Please design the hard insert inside a gripper's soft palm. Measure from the front end of the palm's rod, positive into the rod.

The rod is 13.9 mm across and tapped M4 for 6 mm, beyond which it is hollow and holds a spring. The palm's skin is a soft elastomer disc, 28 mm across, from 0 forward to −7, with a face dished to −6.4 in the middle. Its rim has a ring-shaped hollow from behind, starting at radius 9, because fingers fold the rim inward. The insert must stay covered at the front and clear of that hollow.

Apples push on the face with less than 1 N. The folding fingers tug at the skin, which must not peel off. The palm is unscrewed for washing. One per hand, 500 hands a year.

All surfaces but the lip's notches are round about one axis, so thread and disc are turned in one chucking from 6061-T6. The skin is then moulded over the disc.

The M4 stud is 6 mm long and ends flush with the bottom of the rod's thread, so it doesn't touch the spring. A neck of 3 mm over the first 1.5 mm lets the disc's back seat flat on the rod.

To hold the skin against the fingers' tug I don't rely on adhesion. The disc is stepped: a 13 mm hub, 2.6 mm thick, lies next to the rod, and a 15.6 mm lip, 2 mm thick, lies in front of it. The skin flows behind the lip and is keyed by a 1.3 mm undercut on 37 of the 49 mm round the lip; four notches take the rest. The lip's edge leaves 1.2 mm of skin before the rim's hollow, and its face leaves 1.8 mm at the middle of the dish.

The palm is unscrewed by its skin, and on a disc that is round everywhere only friction and adhesion keep the skin from turning while the stud stays in the rod. So the lip has four evenly spaced notches, 3 mm wide and 1.2 mm deep, through its full 2 mm thickness; a driven cutter mills them in the same chucking, and the skin fills them and takes the disc round with it. Their flat floors lie 6.6 mm off the axis, 0.1 mm outside the hub, so the cutter runs out over the hub without touching it.

The part in build123d (millimetres):

```python
"""Palm core."""

import math
from build123d import *

LEAD_IN = 0.3
CORE_Z, CORE_R, CORE_STEP_Z, CORE_HUB, STUD_D, STUD_L, STUD_NECK, STUD_RELIEF = -4.6, 7.8, -2.6, 6.5, 4, 6, 3, 1.5
CORE_NOTCHES, CORE_NOTCH_W, CORE_NOTCH_DEPTH = 4, 3, 1.2  # the skin fills them and turns the disc; they end just outside the hub


def eased(points):
    """A profile with its chamfers worked in."""
    out = []
    for k, point in enumerate(points):
        if len(point) == 2:
            out.append(point)
            continue
        for other in (points[k - 1], points[k + 1]):
            share = point[2] / math.dist(point[:2], other[:2])
            out.append((point[0] + share * (other[0] - point[0]), point[1] + share * (other[1] - point[1])))
    return out


def half_section(*profiles):
    """The sketch to revolve: profiles of (radius, station), one after the other."""
    points = [point for profile in profiles for point in eased(profile)]
    with BuildSketch(Plane.XZ) as section:
        with BuildLine():
            Polyline(*[p for p, q in zip(points, points[1:] + points[:1]) if math.dist(p, q) > 1e-6], close=True)
        make_face()
    return section.sketch


CORE_STUD = [(0, STUD_L), (STUD_D / 2, STUD_L, 0.5), (STUD_D / 2, STUD_RELIEF)]
CORE_DISC = [(STUD_D / 2, 0), (CORE_HUB, 0), (CORE_HUB, CORE_STEP_Z), (CORE_R, CORE_STEP_Z, LEAD_IN), (CORE_R, CORE_Z)]

with BuildPart() as core:
    revolve(half_section(CORE_STUD, [(STUD_NECK / 2, STUD_RELIEF), (STUD_NECK / 2, 0)], eased(CORE_DISC)[1:], [(0, CORE_Z)]), Axis.Z)
    with BuildSketch(Plane.XY.offset(CORE_Z)):  # notches through the lip
        with PolarLocations(CORE_R, CORE_NOTCHES):
            Rectangle(2 * CORE_NOTCH_DEPTH, CORE_NOTCH_W)
    extrude(amount=-CORE_Z, mode=Mode.SUBTRACT)

result = core.part
```
